This belt drives a 160 kg robot over floors, mud and stairs.

It runs round two sprockets whose axes are 430 mm apart at one height. Each has a 112 mm radius and 12 grooves of 9 mm radius, centred on that radius. Midway, an idler of 26 mm radius presses on the outside of the upper run. Its axis is 55 mm above the sprockets' axes, adjustable by 8 mm either way. Flanges on the wheels leave 66 mm of width.

The drive can pull with 1.7 kN, and the belt must stay in pitch with the grooves then. It has to bite on stair edges and shed mud. A fixed skid backs the ground run from inside.

Volume: 120 a year.

Pitch comes first. With an 8 mm belt the pitch line lies 4 mm above the sprocket, at 116 mm, so twelve grooves give 2π × 116 / 12 = 60.7 mm. The path round sprockets and idler is 1,640 mm, which is 27 pitches.

Rubber alone would stretch far out of pitch: 1.7 kN on 64 × 8 mm is 3.3 MPa. So natural rubber is cured round an endless aramid band, 58 × 2 mm, on the pitch line. At 200 N/mm for 1 %, the pull of 30 N/mm stretches it 0.15 %. Three millimetres of rubber cover each edge. Mould pins hold the band in place and leave 5 mm holes in both edges at every pitch.

Each pitch has a half-round lug of 8 mm radius inside, 1 mm smaller than its groove, and a 10 mm cleat opposite. Thick places thus coincide, and the belt bends in the thin 8 mm between. The cleats taper from about 40 to 34 mm, which leaves open gaps for stair edges and lets mud fall out.

The part in build123d (millimetres):

```python
"""Main track."""

import math
from build123d import *

AXLE_X, AXLE_Z = 215, 130
FRONT_LIFT = 26
REAR_LIFT = 21
SPROCKET_R = 112
SPROCKET_TEETH = 12
BELT_T, CLEAT_H, CLEAT_FOOT, CLEAT_TOP = 8, 10, 42, 32
LUG_R = 8
CORD_T, CORD_EDGE, CORD_PIN = 2, 3, (5, 5)  # aramid band on the pitch line, rubber beside it, and marks of the mould pins that hold it
MAIN_CLEATS = 27
MAIN_TRACK_B = 64
IDLER_R = 26
MAIN_IDLER_Z = 185


def polar(r, angle):
    return r * math.cos(math.radians(angle)), r * math.sin(math.radians(angle))


def belt_runs(wheels):
    """For each wheel (x, y, r; r < 0 presses from outside): it, the next one, heading and length of the run between, and the wrap on the next."""
    pairs = list(zip(wheels, wheels[1:] + wheels[:1]))
    heads = [math.degrees(math.atan2(b[1] - a[1], b[0] - a[0]) + math.asin((a[2] - b[2]) / math.dist(a[:2], b[:2]))) for a, b in pairs]
    return [(a, b, h, math.sqrt(math.dist(a[:2], b[:2]) ** 2 - (a[2] - b[2]) ** 2), (after - h) % math.copysign(360, b[2]))
            for (a, b), h, after in zip(pairs, heads, heads[1:] + heads[:1])]


def on_wheel(wheel, heading, out=0):
    x, y = polar(wheel[2] + out, heading - 90)
    return wheel[0] + x, wheel[1] + y


def wrapped(wheels, out=0):
    """The face inside a belt that is laid round the wheels."""
    with BuildSketch() as sketch:
        with BuildLine():
            for a, b, heading, _, wrap in belt_runs(wheels):
                Line(on_wheel(a, heading, out), on_wheel(b, heading, out))
                ThreePointArc(*[on_wheel(b, heading + wrap * k / 2, out) for k in range(3)])
        make_face()
    return sketch.sketch


def belt_length(wheels):
    return sum(run + math.radians(wrap) * b[2] for _, b, _, run, wrap in belt_runs(wheels))


def along_belt(wheels, s):
    """The place s along the belt: x the way it runs, y inward."""
    s %= belt_length(wheels)
    for a, b, heading, run, wrap in belt_runs(wheels):
        if s <= run:
            return Location(on_wheel(a, heading), heading) * Pos(s, 0)
        turned = math.degrees((s - run) / b[2])
        if abs(turned) <= abs(wrap):
            return Location(on_wheel(b, heading + turned), heading + turned)
        s -= run + math.radians(wrap) * b[2]


MAIN_WHEELS = [(-AXLE_X, 0, SPROCKET_R + BELT_T / 2), (AXLE_X, 0, SPROCKET_R + BELT_T / 2), (0, MAIN_IDLER_Z - AXLE_Z, -IDLER_R - CLEAT_H - BELT_T / 2)]
MAIN_PHASE = AXLE_X + MAIN_WHEELS[0][2] * math.radians(180 / SPROCKET_TEETH - (FRONT_LIFT - REAR_LIFT) / 2)


def make_track_cord(wheels, width):
    with BuildPart() as cord:
        extrude(Pos(0, 0, CORD_EDGE) * wrapped(wheels, CORD_T / 2), width - 2 * CORD_EDGE)
        extrude(wrapped(wheels, -CORD_T / 2), width, mode=Mode.SUBTRACT)
    return cord.part


wheels = MAIN_WHEELS
cleats = MAIN_CLEATS
phase = MAIN_PHASE
width = MAIN_TRACK_B

places = [along_belt(wheels, phase + k * belt_length(wheels) / cleats) for k in range(cleats)]
crown, back, inside = (wrapped(wheels, out) for out in (BELT_T / 2 + CLEAT_H, BELT_T / 2, -BELT_T / 2))
reach, cord = BELT_T + CLEAT_H, make_track_cord(wheels, width)
with BuildPart() as belt:
    with BuildSketch():
        with Locations(places):
            Polygon((-CLEAT_TOP / 2, -reach), (CLEAT_TOP / 2, -reach), (CLEAT_FOOT / 2, 0), (-CLEAT_FOOT / 2, 0), align=None)
        add(crown, mode=Mode.INTERSECT)
        add(back)
        add(inside, mode=Mode.SUBTRACT)
        with Locations([at * Pos(0, BELT_T / 2) for at in places]):
            Circle(LUG_R)
    extrude(amount=width)
    with BuildSketch(Plane.XY, Plane.XY.offset(width - CORD_PIN[1])):
        with Locations(places):
            Circle(CORD_PIN[0] / 2)
    extrude(amount=CORD_PIN[1], mode=Mode.SUBTRACT)
    add(cord, mode=Mode.SUBTRACT)

result = belt.part
```
